Each of three identical gears, 120 degrees apart on a 9 mm radius, rolls between a 12-tooth sun (module 0.3, 20 degrees, shift +0.3) and a fixed 108-tooth ring in a 10:1 reducer. It turns at 675 rpm on a drawn-cup needle bearing, 8 mm outside and 8 mm long, which it must hold firmly, between two washers 8.68 mm apart; the bearing takes 148 N at rated load and 296 N at peak, and each mesh may have 0.016 mm of backlash. It runs in grease for life, and 5,400 are needed a year.

Between a 3.6 mm sun and a 32.4 mm ring the pitch diameter must be 14.4 mm, which is 48 teeth. A shift of −0.3 answers the sun's +0.3 and keeps the centres at 9 mm. Over the tips it measures 14.82 mm, so neighbours, 15.59 mm apart, pass with 0.77 mm between them.

The flanks meet a small, hard pinion, so I use 16MnCr5: bore, rim and one face turned together, then hobbed, case-hardened and polished. Bore and faces are ground last, true to the teeth. Each tooth is 0.008 mm thinner than theory, half of a mesh's backlash.

The width is 8.4 mm. That leaves 0.28 mm of end play and lets the 8 mm cup sit 0.2 mm below each face, so the washers rub on the gear and not on the cup. The 7.98 mm bore grips the cup, with 2.7 mm of rim left under the tooth roots.

CAD program (CadQuery, mm):

```python
"""Planet."""

import math
import cadquery as cq

BREAK = 0.2  # broken edge
EDGE = 0.3  # chamfer
MODULE = 0.3
PRESSURE_ANGLE = 20
PLANET_TEETH = 48
SHIFT = 0.3  # plus on the sun against undercut, minus on planets and ring
THINNING = 0.008  # off each tooth: 6.1 arcmin at the output, to which the needles add 4.6 at most
TIP_CLEARANCE = 0.25 * MODULE
PLANET_TIP_D = MODULE * (PLANET_TEETH + 2 - 2 * SHIFT)
NEEDLE_D = 8
PLANET_W = 8.4
PLANET_BORE = NEEDLE_D - 0.02  # press fit, a little tighter than N6 as the thin rim gives


def flank(teeth, shift, thinning, inner_d, outer_d, steps=4):
    """An involute flank from the inside out, as (radius, degrees from the middle of the tooth)."""
    alpha = math.radians(PRESSURE_ANGLE)
    base_r = MODULE * teeth / 2 * math.cos(alpha)
    half = (math.pi / 2 + 2 * shift * math.tan(alpha) - thinning / MODULE) / teeth + math.tan(alpha) - alpha
    first, last = (math.sqrt(max(d / 2 / base_r, 1) ** 2 - 1) for d in (inner_d, outer_d))
    rolls = [first + (last - first) * k / steps for k in range(steps + 1)]
    return [(base_r * math.hypot(1, t), math.degrees(half - t + math.atan(t))) for t in rolls]


def polar(r, degrees):
    return r * math.cos(math.radians(degrees)), r * math.sin(math.radians(degrees))


def toothed(teeth, shift, thinning, inner_d, outer_d):
    """Outline of a spur gear with a crest on +x. The roots are rounded."""
    side, pitch = flank(teeth, shift, thinning, inner_d, outer_d), 360 / teeth
    (low_r, foot), (tip_r, tip) = side[0], side[-1]
    hollow_r = low_r - TIP_CLEARANCE
    outline = cq.Workplane("XY").moveTo(*polar(low_r, -foot))
    for middle in (k * pitch for k in range(teeth)):
        outline = (
            outline
            .spline([polar(r, middle - a) for r, a in side[1:]], includeCurrent=True)
            .threePointArc(polar(tip_r, middle), polar(tip_r, middle + tip))
            .spline([polar(r, middle + a) for r, a in side[-2::-1]], includeCurrent=True)
            .threePointArc(polar(hollow_r, middle + pitch / 2), polar(low_r, middle + pitch - foot))
        )
    return outline.close()


def hobbed(teeth, shift, tip_d):
    """What the hob leaves of a blank."""
    return toothed(teeth, shift, THINNING, tip_d - 4 * MODULE, tip_d + 0.02)


planet = (
    cq.Workplane("XY")
    .circle(PLANET_TIP_D / 2)
    .circle(PLANET_BORE / 2)
    .extrude(PLANET_W)
    .edges(cq.selectors.RadiusNthSelector(0))
    .chamfer(EDGE)
    .edges(cq.selectors.RadiusNthSelector(-1))
    .chamfer(BREAK)
    .intersect(hobbed(PLANET_TEETH, -SHIFT, PLANET_TIP_D).extrude(PLANET_W))
)

result = planet
```
